A robot's waist turns 240° each way, more than a fixed stop can allow. A loose piece is therefore pushed round a greased track by a pin on the turning side, until it meets a rubber buffer. The track lies between the reducer's body, 86 mm in diameter, and a wall of 58 mm radius; the turning ring passes 12.5 mm above its floor. The pin is 6 mm thick, runs at a radius of 51.5 mm and ends 8 mm above the floor. At zero it stands opposite the middle of the track, and the buffers' faces, 7 mm high, lie 90° to either side of that middle. Contact must come just after 240°, under a waist torque of up to 127 N m. We need 1,500 pieces a year.

The length of the piece sets the stop angle. The pin covers 3.3° to each side of its centre, so a shoe of 24° stops the waist at 180 + 90 - 24 - 3.3 = 243°. At 30° it would stop at 237° and cut into the working range.

It is a plain piece of a ring from 43.25 to 57.75 mm radius, which leaves about 0.25 mm to the reducer and to the wall, so it slides without skewing. With 12 mm of height it overlaps the pin by 4 mm and stays 0.5 mm below the turning ring. At the stop the pin pushes above the buffer's top and tips the shoe a little, until its rear end rests against the ring.

The pin pushes with 127 / 0.0515 = 2.5 kN, which calls for steel. Hot-rolled plate can come over 0.5 mm too thick, and would then jam under the ring. Bright-drawn S235 flat bar, 12 mm thick to h11, is never over size, so it gives the height as bought, and one laser cut gives the rest. Zinc keeps it from rusting under the grease.

The part in CadQuery (millimetres):

```python
"""Stop shoe."""

import math
import cadquery as cq


def polar(d, angles):
    return [(d / 2 * math.cos(math.radians(a)), d / 2 * math.sin(math.radians(a))) for a in angles]


REDUCER_D = 86  # J1's hollow hat-type strain wave reducer size 25
TRACK_R = 50
TRACK_WIDTH = 16
SHOE, SHOE_HEIGHT = (REDUCER_D / 2 + 0.25, TRACK_R + TRACK_WIDTH / 2 - 0.25, 24), 12


def sector(inner, outer, degrees):
    """A piece of a ring, about +x."""
    inner_start, inner_end = polar(2 * inner, (-degrees / 2, degrees / 2))
    outer_start, outer_end = polar(2 * outer, (-degrees / 2, degrees / 2))
    return (
        cq.Workplane("XY")
        .moveTo(*inner_start)
        .lineTo(*outer_start)
        .threePointArc((outer, 0), outer_end)
        .lineTo(*inner_end)
        .threePointArc((inner, 0), inner_start)
        .close()
    )


result = sector(*SHOE).extrude(SHOE_HEIGHT)
```
